A prosthetic thumb is closed by two halves round its motor; this is the one on the +Z side. Origin at the thumb's hinge, X to the tip, parting plane Z = 0.

- A metal bone, 7 mm wide and centred on Z = 0, carries both halves. Dowels of 2 mm at (22, 0.8) and (32.2, 1.2) stand 2.5 mm out of its flank. An M2 screw arrives from the other half at (27.1, 0.8).
- A second screw joins the halves at (56.6, 4.4).
- Motor: 12 mm diameter on Y = 9.25, from X = 14 to 52. Don't touch it. Its lead, 2.3 mm thick, runs back to the root between the motor's +Z flank and this half. A sleeve round motor and lead reaches Z = 9 from X = 35.5 to 41.5.
- A rubber boot must grip the thumb just beyond X = 19.5 and not slip off.
- A soft tip, 20 mm across, starts at (61, 3.8), tilted 38° down. Half of its support belongs here.
- Knock on the tip: 40 N at X = 70, upward or sideways.
- 600 a year, worn daily in sweat.

The knock must reach the bone without touching the motor. About the dowels it gives 40 N × 43 mm / 10.2 mm + 20 N = 189 N on one dowel. Half of that falls on this piece, about 19 MPa over 2 × 2.5 mm. Sideways, a boss presses on the bone's flank with at most the same 189 N, 18 MPa on a ring 4.2 mm outside and 2 mm inside. The root screw then pulls at its insert with some 170 N, 6 MPa round a hole 3 mm wide and 3 mm deep. PA6-GF30 bears all this, and moulding forms the bosses with the skin.

The wall is 1.5 mm, but only 1 mm behind the facet. Bosses stand on the bone's flank and take the dowels. A third has a 3 mm hole for a threaded insert, because the root screw is undone in service. The tip screw cuts its own thread in a tapered pilot hole. Bosses and two ribs at X = 44 end 1 mm short of the motor, and the ribs leave 5 mm between them for its lead.

At the root a rim, 1.5 mm wide and 0.8 mm high, gives the boot's cuff an edge to close behind. At the far end half of a blade, 12 mm long and 9 mm high, carries the soft tip, with a barb that holds it. A long facet runs along the flank.

The part in CadQuery (millimetres):

```python
"""Upper thumb half."""

import math
import cadquery as cq

MODULE = 0.5
TEETH = 24
SHIFT = 0.5
WORM_D = 6
WHEEL_R = MODULE * TEETH / 2
CENTRES = WHEEL_R + SHIFT * MODULE + WORM_D / 2
MOTOR_D = 12
SMALL_PIN = 2
BONE_HALF = 3.5
BONE_DOWELS, BONE_DOWEL_L, BONE_SCREW = ((22, 0.8), (32.2, 1.2)), 12, (27.1, 0.8)
THUMB_ROWS = ((19.5, 8.3, 0, 12.8, 12.4, 2.4), (28, 8.7, 0, 12, 11.7, 2.4), (37, 9, 0, 11.1, 10.9, 2.4), (46, 9, -3, 10.7, 10.5, 2.4),
              (54, 7.7, -18, 10.9, 10.5, 2.4), (61, 3.8, -38, 10.2, 10.1, 2.3))
THUMB_WALL, THUMB_BLADE, THUMB_BARB, THUMB_SCREW, THUMB_RIB = 1.5, (12, 9, 3.6), (7.5, 3, 0.7), (56.6, 4.4), 44
THUMB_FACET = ((26, 12.2), (30.5, 10.7), (49, 9.8), (56, 12.2))
THUMB_RIM = (1.5, 0.8)                    # width and height of the rim under the boot's cuff
DRAFT = 2


def polar(radius, angle):
    return radius * math.cos(math.radians(angle)), radius * math.sin(math.radians(angle))


def running(steps):
    """The running totals of the steps, from 0."""
    totals = [0]
    for step in steps:
        totals.append(totals[-1] + step)
    return totals


def span(places, place):
    """The index of the last of the rising places that is not beyond the given one."""
    return sum(p <= place for p in places) - 1


def rod(at, way, d, length, end_d=None):
    """A cylinder, or a cone if the far end differs."""
    at, way = cq.Vector(*at), cq.Vector(*way)
    if end_d is None:
        return cq.Solid.makeCylinder(d / 2, length, at, way)
    return cq.Solid.makeCone(d / 2, end_d / 2, length, at, way)


def drafted(at, way, d, length, draft=1):
    """A boss or cored hole that grows by its draft; a negative draft narrows it."""
    return rod(at, way, d, length, d + 2 * length * math.tan(math.radians(draft)))


def tapered(*levels):
    """A straight loft through rounded rectangles: (origin, length, width, corner radius)."""
    wires = []
    for origin, length, width, radius in levels:
        level = cq.Workplane("XY", origin=origin).rect(length, width).val()
        wires.append(level.fillet2D(radius, level.Vertices()))
    return cq.Solid.makeLoft(wires, True)


def arch(half, high, fullness, count):
    """Evenly spaced points on half a superellipse, leaning in from its base by the draft."""
    lean, fine = math.tan(math.radians(DRAFT)) * high, []
    for k in range(801):
        c, s = polar(1, k * 180 / 800)
        rise = abs(s) ** (2 / fullness) if 0 < k < 800 else 0
        fine.append(((half - lean * rise) * math.copysign(abs(c) ** (2 / fullness), c), high * rise))
    run = running(math.dist(a, b) for a, b in zip(fine, fine[1:]))
    points = []
    for s in (run[-1] * k / count for k in range(1, count)):
        i = span(run, s)
        points.append(tuple(a + (b - a) * (s - run[i]) / (run[i + 1] - run[i]) for a, b in zip(fine[i], fine[i + 1])))
    return [fine[0], *points, fine[-1]]


def between(rows, places, place):
    """The row at a place, on curves that pass through the given rows and never overshoot them."""
    steps = [b - a for a, b in zip(places, places[1:])]
    rates = [[(v - u) / h for u, v in zip(a, b)] for a, b, h in zip(rows, rows[1:], steps)]
    slopes = [rates[0], *([2 * p * q / (p + q) if p * q > 0 else 0 for p, q in zip(a, b)] for a, b in zip(rates, rates[1:])), rates[-1]]
    k = min(max(span(places, place), 0), len(steps) - 1)
    t, h = (place - places[k]) / steps[k], steps[k]
    return [(1 + 2 * t) * (1 - t) ** 2 * a + t * (1 - t) ** 2 * h * p + t * t * (3 - 2 * t) * b + t * t * (t - 1) * h * q
            for a, b, p, q in zip(rows[k], rows[k + 1], slopes[k], slopes[k + 1])]


def even(rows, count=12):
    """The rows at even steps: a loft through uneven ones bulges."""
    places = running(math.hypot(math.dist(a[:2], b[:2]), b[3] - a[3]) for a, b in zip(rows, rows[1:]))
    return [between(rows, places, places[-1] * k / count) for k in range(count + 1)]


def section(row, wall=0.0, side=0):
    """A limb's outline at one row."""
    x, y, heading, high, wide, fullness = row
    up, centre = cq.Vector(*polar(1, heading + 90)), cq.Vector(x, y)
    outline, edges = arch(high - wall, wide - wall, fullness, 12), []
    step = math.dist(*outline[:2])
    for way in (side,) if side else (1, -1):
        points = [centre + up * a + cq.Vector(0, 0, way * b) for a, b in outline]
        ends = [(cq.Vector(0, 0, way * k) - up * math.tan(math.radians(DRAFT))) * step for k in (1, -1)]
        edges.append(cq.Edge.makeSpline(points, tangents=ends, parameters=list(range(13)), scale=False))
    if side:
        edges.append(cq.Edge.makeLine(points[-1], points[0]))
    return cq.Wire.assembleEdges(edges)


def limb(rows, wall=0.0, side=0):
    """A smooth body through rows, symmetric about XY; side 1 or -1 gives the half on that side."""
    return cq.Solid.makeLoft([section(row, wall, side) for row in rows])


def moved_on(row, distance):
    dx, dy = polar(distance, row[2])
    return (row[0] + dx, row[1] + dy, *row[2:])


def blade(size):
    """Half of the blade that a soft tip sits on."""
    length, high, thick = size
    return tapered(*(((length / 2 - 1, -1, z), length + 2 - k, high - k, 0.9) for z, k in ((0, 0), (thick / 2, 0.15))))


def thumb_barb(height):
    """The arrowhead on the blade, behind which the soft tip closes."""
    (start, ramp, out), half = THUMB_BARB, THUMB_BLADE[1] / 2
    corners = [(start, half + out), (start, -half - out), (start + ramp, 0.3 - half), (start + ramp, half - 0.3)]
    return cq.Workplane("XY", origin=(0, -1, 0)).polyline(corners).close().extrude(height).val()


def thumb_row(x, grow=0.0):
    """The thumb's section near its root, grown all round."""
    _, y, heading, high, wide, fullness = between(THUMB_ROWS, [row[0] for row in THUMB_ROWS], x)
    return x, y, heading, high + grow, wide + grow, fullness


out, neck = (0, 0, 1), THUMB_ROWS[0][0]

# Outside, with the rim at its root and the blade at its end
facet = cq.Workplane("XZ", origin=(0, -10, 0)).polyline(THUMB_FACET).close().extrude(-40).val()
rim = limb([thumb_row(x, THUMB_RIM[1]) for x in (neck, neck + THUMB_RIM[0])], side=1)
end_x, end_y, end_heading = THUMB_ROWS[-1][:3]
tip = blade(THUMB_BLADE).fuse(thumb_barb(THUMB_BLADE[2] / 2)).moved(cq.Location((end_x, end_y, 0), (0, 0, 1), end_heading))
outside = limb(even(THUMB_ROWS), side=1).cut(facet).fuse(rim, tip)

# Room less ribs and bosses. It stands on the bone and clears the motor by 1.
room = limb(even((moved_on(THUMB_ROWS[0], -0.5), *THUMB_ROWS[1:-1], moved_on(THUMB_ROWS[-1], -THUMB_WALL))), THUMB_WALL)
motor = rod((0, CENTRES, 0), (1, 0, 0), MOTOR_D + 2, 60)
ribs = [tapered(*(((THUMB_RIB, CENTRES + y, z), thick, 11 + thick, 0.3) for z, thick in ((0.3, 1), (12, 1.4))))
        for y in (-8, 9.5)]
bosses = [drafted((*at, BONE_HALF), out, d, 10) for at, d in zip((*BONE_DOWELS, BONE_SCREW), (4.2, 4.2, 6.2))]
room = room.cut(
    facet.translate(cq.Vector(0, 0, -1)),
    *(support.cut(motor) for support in (*ribs, *bosses)),
    drafted((*THUMB_SCREW, 0), out, 4.8, 12),
)

# Holes for dowels and screws
dowel_holes = cq.Workplane("XY").pushPoints(BONE_DOWELS).circle(SMALL_PIN / 2).extrude(BONE_DOWEL_L / 2 + 0.3)
bone_screw_hole = rod((*BONE_SCREW, 0), out, 3, BONE_HALF + 3).fuse(rod((*BONE_SCREW, 0), out, 2.2, BONE_HALF + 3.6))

result = (
    cq.Workplane(obj=outside)
    .cut(cq.Workplane(obj=room))
    .cut(dowel_holes)
    .cut(cq.Workplane(obj=drafted((*THUMB_SCREW, -0.5), out, 1.85, 7, -0.5)))
    .cut(cq.Workplane(obj=bone_screw_hole))
)
```
